Twelve of these are needed a year, to fair the fixed front hub of a flooded underwater thruster that pushes both ways. The hub's face is 41 mm across and has a centring step of 37 mm diameter, 1.5 mm high; measured from the top of that step, a turning collar of 11 mm diameter stands out 5.1 mm and the shaft's end 6 mm, through a 13 mm hole. Two M3 screws 11.5 mm to each side of the axis must also clamp the motor behind the hub's 3 mm wall, where its threads are 5 mm deep, and the plain bearing behind the collar relies on fresh water for lubrication and cooling. Of each vehicle's six thrusters, four lie level, with one of these screws straight above the other, and two point up.

The cone has three jobs: smooth flow, clamping the motor, and feeding water to the bearing. It is 34 mm long and runs in one curve from the 41 mm hub to the tip. A skirt with a 37.3 mm bore drops over the hub's step and centres it.

Inside, a chamber 13 mm wide and 8 mm deep clears the collar by 1 mm all round and the shaft's end by 2 mm. A 4 mm hole from the tip and a 4 mm cross hole open this chamber to the water. The cross hole runs at 45° to the line of the screws. Where the thruster points up, air gets out at the tip and the bearing stays wet. Where it lies level, the tip's hole reaches only 2 mm above the axis, and a cross hole at right angles to the screws would reach no higher: air would stay in the top 4.5 mm of the chamber, and the top of the 5 mm shaft could run in it. At 45° one end of the cross hole rises and lets air out down to 5.8 mm above the axis, clear of shaft and collar, and 3 mm of wall is left beside the screw heads' bores.

The screw heads sit in 6.2 mm bores on a 4.5 mm floor. An M3 x 12 then reaches 4.5 mm into the motor. Sintered PA12 prints the crossing ways without supports.

The part in build123d (millimetres):

```python
"""Nose cone. Water passes from its tip over the shaft collar and out at both sides, to keep the forward bush wet.
Where the thruster lies level, one end of the slanting cross hole rises and lets out the air over the shaft."""

from build123d import *

M3_CLEAR = 3.4
HUB_D = 41
HUB_HOLE = 13
REGISTER_D, REGISTER_H, PRINT_PLAY = 37, 1.5, 0.3  # the cones centre on this step
NOSE_L = 34
CONE_FLOOR = 4.5
CONE_ROOM = 8
HEAD_BORE = 6.2
FLUSH_D = 4  # water ways in the nose cone
FLUSH_TURN = 45  # of the cross hole about Z, between level and the line of the screws
MOTOR_SCREW_R = 11.5
MOTOR_HOLES = [(0, MOTOR_SCREW_R), (0, -MOTOR_SCREW_R)]


def cone(length):
    r, rim = HUB_D / 2, (REGISTER_D + PRINT_PLAY) / 2
    with BuildPart() as fairing:
        with BuildSketch(Plane.XZ):
            with BuildLine():
                Polyline((0, length), (0, CONE_ROOM), (HUB_HOLE / 2, CONE_ROOM), (HUB_HOLE / 2, 0), (rim, 0), (rim, PRINT_PLAY - REGISTER_H), (r, PRINT_PLAY - REGISTER_H), (r, CONE_FLOOR))
                Bezier((r, CONE_FLOOR), (r, 0.55 * length), (0.3 * r, length), (0, length))
            make_face()
        revolve(axis=Axis.Z)
        with Locations(*[(x, y, length) for x, y in MOTOR_HOLES]):
            CounterBoreHole(M3_CLEAR / 2, HEAD_BORE / 2, length - CONE_FLOOR)
    return fairing.part


with BuildPart() as nose:
    add(cone(NOSE_L))
    Hole(FLUSH_D / 2)
    with Locations(Rot(0, 0, FLUSH_TURN) * Pos(0, 0, CONE_ROOM / 2) * Rot(0, 90, 0)):
        Hole(FLUSH_D / 2)

result = nose.part
```
